Design the floor and two opposite sides of an indoor electronics box, five a year. A 31.75 mm post comes up from below through the floor's centre and carries the box: it ends in a 92 mm flange, which lies on the floor and has eight M3 threads on a 40 mm radius. The lid closes the top and the other two sides: its inner faces stand at x = ±125.3 and 81.2 mm above the floor's underside, and it is 248 mm long in y. It rests on eight M3 pillars at (±110, ±104), (0, ±104) and (±110, 0). Inside are a battery, 38 × 112 × 68 mm, at (−67, 4), and boards of 140 × 64, 56 × 85 and 58 × 34 mm at (31, 68), (74, −12) and (24, −80). Two M3 studs hold the battery, 62 mm to either side of its middle in y. From their own middles, the boards have M3 screws at (0, ±28) and (±66, ±28), at (±24, ±38), and at (12.5, 13) and (−12.5, −13). The side at y = 124 carries, 45 mm up, a snap-in switch of 19 × 12.7 mm at x = −30, a 16 mm stop button at −65 and an 8 mm charge socket at −95, and a radio receiver at x = 35, 56 mm up, with its lead through the middle and M3 screws 12 mm above and below. The button may be pushed with 50 N.

One sheet with two parallel bends gives the floor and both sides. At five a year, laser cutting and folding need no tool, and every opening is cut while the sheet is flat. 5052-H32 folds to a 1.5 mm inside radius at 1.21 mm thickness.

The tray is 250 mm long, 0.3 mm clear of the lid at each end. Its walls stand at y = ±124 and are 80.4 mm high, so the lid rests on the pillars and not on a wall's edge. The post's hole is 33 mm, with 0.6 mm all round.

Boards sit on press-in standoffs in twelve 4.2 mm holes, which leaves no loose nuts below. If 100 mm of the wall's width carries the button's push, the stress at the bend is 50 × 45 / 24.4 mm³ = 92 MPa and the wall bends about 1.5 mm. The 20 mm of floor between wall and pillars turns too, by 50 × 45 × 20 / (70,000 × 14.8) = 0.043 rad, which adds about 2 mm at the button, so it gives at least some 3.5 mm. The stress is below yield, and the feel is to be tried.

CAD program (build123d, mm):

```python
"""Box tray."""

from math import cos, pi, radians, sin
from build123d import *

SHEET = 1.21
BEND_R = 1.5
CLEAR = {2.5: 2.9, 3: 3.4, 4: 4.5, 5: 5.5, 6: 6.6}
POST_D = 31.75
FLANGE_SCREW_R = 40
BOX_X, BOX_Y, PILLAR_L = 125, 124, 80
BATTERY, BATTERY_AT = (112, 38, 68), Pos(-67, 4) * Rot(0, 0, 90)  # its weight balances the boards and a disc elsewhere on the machine
AXIS_HOLES = [(12.5, 13), (-12.5, -13)]
POWER_HOLES = [(x, y) for x in (-66, 0, 66) for y in (-28, 28)]
COMPUTER_HOLES = [(x, y) for x in (-38, 38) for y in (-24, 24)]
CLINCH_D = 4.2
Y = Vector(0, 1, 0)


def polar(radius, angle):
    return radius * cos(radians(angle)), radius * sin(radians(angle))


def on(way, *points):
    return [Location(Plane(point, z_dir=way)) for point in points]


def flat(points, z=0):
    return [Pos(x, y, z) for x, y in points]


def circle(count, radius, start=0):
    return [polar(radius, start + 360 * k / count) for k in range(count)]


def turns(*angles):
    return [Rot(0, 0, angle) for angle in angles]


def each(frames, places):
    return [frame * place for frame in frames for place in places]


def lifted(places, height):
    return each(places, [Pos(0, 0, height)])


CENTRE = [(0, 0)]
FLOOR_HOLES = circle(8, FLANGE_SCREW_R)
PILLARS = [(x, y) for x in (-110, 0, 110) for y in (-104, 0, 104) if x or y]
BATTERY_STUDS = [(s * (BATTERY[0] / 2 + 6), 0) for s in (-1, 1)]
POWER_AT, COMPUTER_AT, YAW_BOARD_AT = Pos(31, 68) * Rot(0, 0, 180), Pos(74, -12) * Rot(0, 0, 90), Pos(24, -80) * Rot(0, 0, 180)
SWITCH_AT, JACK_AT, BUTTON_AT = on(Y, (-30, BOX_Y, 45), (-95, BOX_Y, 45), (-65, BOX_Y, 45))
RECEIVER_AT = Pos(35, BOX_Y, 56) * Rot(-90, 0, 0)
RADIO_HOLES = [(0, -12), (0, 12)]


def section(*points):
    """Half the section of a round piece, from (diameter, z) points."""
    return Face(Wire.make_polygon([(d / 2, 0, z) for d, z in points]))


def cut(places, *steps):
    """Takes a round hole, from (diameter, depth) points, out of the piece in work."""
    tool = Solid.revolve(section((0, 0), *[(d, -depth) for d, depth in steps]), 360, Axis.Z)
    with Locations(*places):
        add(tool, mode=Mode.SUBTRACT)


def drill(places, d, depth):
    cut(places, (d, 0), (d, depth), (0, depth))


def block(x, y, z, mode=Mode.ADD):
    """A box between the given limits."""
    with Locations((x[0], y[0], z[0])):
        Box(x[1] - x[0], y[1] - y[0], z[1] - z[0], align=Align.MIN, mode=mode)


def both(size):
    return -size / 2, size / 2


def flange(place, width, height):
    """A wall bent up from a sheet that lies on z = 0: its outside stands at x = 0 of the place, and it runs along y."""
    r = BEND_R + SHEET
    bend = lambda radius: [(radius * sin(a) - r, 0, r - radius * cos(a)) for a in (0, pi / 4, pi / 2)]
    outer, inner = bend(r), bend(BEND_R)
    wall = [outer[2], (0, 0, height), (-SHEET, 0, height), inner[2]]
    rim = Wire([Edge.make_three_point_arc(*outer), *Wire.make_polygon(wall, close=False).edges(),
                Edge.make_three_point_arc(*inner), Edge.make_line(inner[0], outer[0])])
    add(place * Pos(0, -width / 2) * Solid.extrude(Face(rim), Y * width))


BOX_CLINCHES = each([POWER_AT], flat(POWER_HOLES)) + each([COMPUTER_AT], flat(COMPUTER_HOLES)) + each([YAW_BOARD_AT], flat(AXIS_HOLES))
BOX_STUDS = each([BATTERY_AT], flat(BATTERY_STUDS))

with BuildPart() as piece:
    block(both(2 * BOX_X), both(2 * (BOX_Y - BEND_R - SHEET)), (0, SHEET))
    for turn in turns(90, 270):
        flange(turn * Pos(BOX_Y, 0), 2 * BOX_X, PILLAR_L + 0.4)
    drill(flat(CENTRE, SHEET), POST_D + 1.25, SHEET)
    drill(flat(FLOOR_HOLES + PILLARS, SHEET), CLEAR[3], SHEET)
    drill(lifted(BOX_CLINCHES, SHEET), CLINCH_D, SHEET)
    drill(lifted(BOX_STUDS, SHEET), 3, SHEET)
    drill([JACK_AT], 8.2, SHEET)
    drill([BUTTON_AT], 16.2, SHEET)
    drill(each([RECEIVER_AT], flat(RADIO_HOLES)), CLEAR[3], SHEET)
    drill([RECEIVER_AT], 8, SHEET)
    with Locations(SWITCH_AT):
        Box(19.2, 12.9, 3 * SHEET, mode=Mode.SUBTRACT)

result = piece.part
```
